Part of a small direct-drive gimbal motor: it carries the magnets round the stator. Depths are in mm from its closed outer end face.
- Magnet ring: 32.4 outside, with its own iron back, lying at 4.1 to 9.1; goes in from the open end.
- The driven link meets the end face. Pilot 14.97 across, four M2 screws on a 16 mm square, and a 2 mm dowel at radius 11.3, 22.5 degrees from one screw.
- In one of the two motors a shaft flange, 27.4 across and 2.2 thick, is clamped against the inside of the end wall.
- Windings reach up to 3.3, out to 25.4 across.
- Stator carrier and the piece round it: faces at 10.7. The carrier has a lip 31.5 across that stands 1.2 up from there.
- The motor with the flange sits in a 35.3 mm hole.
- Torque 0.05 N m. Dusty air.
- 1,000 a year.

The end wall has to share 3.3 mm with a 2.2 mm flange and a running gap to the windings. That settles it at 0.8 mm, with 0.3 mm left over. So thin a wall shouldn't carry the link's tilting load by itself: screws clamp it flat against its neighbour, and it passes on only the magnets' torque.

Since the magnet ring has its own iron, the bell can be aluminium. It is turned from 7075-T6, which suits a thin clamped wall, and the holes are drilled after.

Outside it is 34.5 mm, which leaves 0.4 mm all round in the housing. The magnet seat is 32.45 mm, with 0.025 mm all round for adhesive, and ends at a step that sets the ring's depth. The wall there is 1.0 mm.

The rim stops 0.3 mm short of the face round the carrier and surrounds the carrier's lip with a gap of about 0.5 mm. Dust has to turn a corner to get in.

The model, in build123d:

```python
"""Rotor bell. It carries only the magnets: screws clamp its end wall flat on the link, in one of the two motors with the shaft's flange behind it.
z starts at the stator carrier's face and points to the closed end face, which lies at z = 10.7; a depth in the brief is 10.7 - z."""

import math
from build123d import *

M2_CLEAR = 2.2
PIN_HOLE = 2.03
EDGE = 0.2  # break at the seams
LEAD = 0.3  # lead-in of seats and spigots
MOTOR_R = 17.25
GAP = 0.3
BELL_FACE = 10.7
BELL_FLOOR = 9.9
PILOT_R = 7.5
BELL_SQUARE = 16
DOWEL_ANGLE = 67.5
RING_R = 16.2
RING_Z = (1.6, 6.6)
GLUE = 0.025
DOWN = (Align.CENTER, Align.CENTER, Align.MAX)
CUT = Mode.SUBTRACT


def polar(r, angle):
    return r * math.cos(math.radians(angle)), r * math.sin(math.radians(angle))


def corners(a, b):
    return [(a, b), (-a, b), (-a, -b), (a, -b)]


BELL_HOLES = corners(BELL_SQUARE / 2, BELL_SQUARE / 2)
DOWEL = polar(BELL_SQUARE / math.sqrt(2), DOWEL_ANGLE)


def outline(points, plane=Plane.XY):
    """A polygon; a third number rounds that corner."""
    with BuildSketch(plane) as sketch:
        with BuildLine():
            Polyline(*[p[:2] for p in points], close=True)
        make_face()
        for p in points:
            if len(p) > 2:
                fillet(sketch.vertices().sort_by_distance((p[0], p[1], 0))[0], p[2])
    return sketch.sketch


def section(points):
    """The half section of a turned piece, as radius and z."""
    return outline(points, Plane.XZ)


def bore(d, depth):
    Cylinder(d / 2, depth, align=DOWN, mode=CUT)


def places(plane, z, points, way=1):
    """Places at points of a plane, at height z, looking along it or back."""
    return [plane.location * Pos(x, y, z) * Rot(0 if way > 0 else 180, 0, 0) for x, y in points]


BELL_OUTSIDE = [(MOTOR_R - EDGE, BELL_FACE), (MOTOR_R, BELL_FACE - EDGE), (MOTOR_R, GAP + 0.1), (MOTOR_R - 0.1, GAP)]
BELL_INSIDE = [(RING_R + GLUE + LEAD, GAP), (RING_R + GLUE, GAP + LEAD), (RING_R + GLUE, RING_Z[1]), (RING_R - 0.6, RING_Z[1]), (RING_R - 0.6, BELL_FLOOR), (PILOT_R + EDGE, BELL_FLOOR), (PILOT_R, BELL_FLOOR + EDGE), (PILOT_R, BELL_FACE)]

with BuildPart() as bell:
    revolve(section(BELL_OUTSIDE + BELL_INSIDE), Axis.Z)
    with Locations(*places(Plane.XY, BELL_FACE, BELL_HOLES)):
        bore(M2_CLEAR, BELL_FACE - BELL_FLOOR)
    with Locations((*DOWEL, BELL_FACE)):
        bore(PIN_HOLE, BELL_FACE - BELL_FLOOR)

result = bell.part
```
